The belts and cables on a robot's upper arm need a cover that a fitter can take off quickly. The arm is an aluminium bar, 80 mm wide and 32 mm thick, and heights count from its outer face. Pockets in that face leave it side walls of 6 mm. On it stand belts and a cable tray, 70 mm wide with its rim at 62 mm; cable saddles reach 66.2 mm within 32.7 mm of the centre line. The elbow's belt, at heights of 5 to 30 mm, widens toward the elbow: 303 mm from the shoulder axis it reaches 37.3 mm from the centre line. Larger covers enclose shoulder and elbow. On the centre line they end 101 and 296 mm from the shoulder axis; the first curves back to about 90 mm at the bar's edges. Their openings will be cut to suit yours, which must run in under both so that no gap shows. The cover meets dust, wiping and the odd knock, and moves with the arm. One per robot, 50 robots a year.

An open-ended channel is all this needs, and it draws straight off a forming tool. I form it from ABS, 2 mm thick, with sides leaning in 2.6° so that it releases.

The inside is exactly 80 mm wide at the bar's face, so the bar's edges centre it. The sides reach 12 mm further down and lap over the bar. At the elbow's end they clear the widening belt by 1.3 mm. The top's inside is at 68 mm, 1.8 mm above the saddles. Its outer edges are rounded to 10 mm, which still leaves the saddles' corners about 1 mm.

It is 217 mm long. On the centre line it runs 15 mm under the shoulder's cover and 7 mm under the elbow's; at the bar's edges the shoulder's cover still laps it by about 4 mm. Two M3 screws a side go into the bar's edges, 6 mm below its face, where nothing lies behind them but the bar's wall. The screws stand between the neighbouring covers and can be reached with those in place, but the cover itself lifts off only after them. That is the price of the laps.

The part in FreeCAD (millimetres):

```python
"""Arm cover. x runs along the arm from the shoulder axis, y across it; the bar's outer face, from which heights count, is at z = 110."""

import math
import FreeCAD as App
import Part
from FreeCAD import Vector

CLEAR = {3: 3.4, 4: 4.5, 5: 5.5, 6: 6.6, 8: 9}
BEAM_W = 80
BEAM_OUT = 110
ARM_COVER_SCREWS = (111, 270)
ARM_COVER_SCREW_Z = 104
WALL = 2
DRAFT = 2.6
SLOPE = math.tan(math.radians(DRAFT))
COVER_EDGE = 10
ARM_COVER_X, ARM_COVER_Z = (86, 303), (98, 180)
ARM_HALF = BEAM_W / 2 + WALL + SLOPE * (BEAM_OUT - ARM_COVER_Z[0])


def drill(shape, spots, d, depth, way):
    return shape.cut([Part.makeCylinder(d / 2, depth, spot, way) for spot in spots])


def channel(x, half, foot, top, inset, past):
    """The section of a drafted channel: half wide at its foot."""
    low, high = half - inset + SLOPE * past, half - inset - SLOPE * (top - inset - foot)
    corners = [(-low, foot - past), (low, foot - past), (high, top - inset), (-high, top - inset)]
    return Part.Face(Part.makePolygon([Vector(x, y, z) for y, z in corners + corners[:1]]))


def arm_shape(inset=0, past=0):
    section = channel(ARM_COVER_X[0] - past, ARM_HALF, *ARM_COVER_Z, inset, past)
    shape = section.extrude(Vector(ARM_COVER_X[1] - ARM_COVER_X[0] + 2 * past, 0, 0))
    top = ARM_COVER_Z[1] - inset
    edges = [e for e in shape.Edges if e.BoundBox.XLength > 1 and abs(e.CenterOfMass.z - top) < 0.01]
    return shape.makeFillet(COVER_EDGE - inset, edges)


cover = arm_shape().cut(arm_shape(WALL, 1))
for side in (-1, 1):
    cover = drill(cover, [Vector(x, side * ARM_HALF, ARM_COVER_SCREW_Z) for x in ARM_COVER_SCREWS], CLEAR[3], WALL + 1, Vector(0, -side, 0))

result = cover
Part.show(result)
```
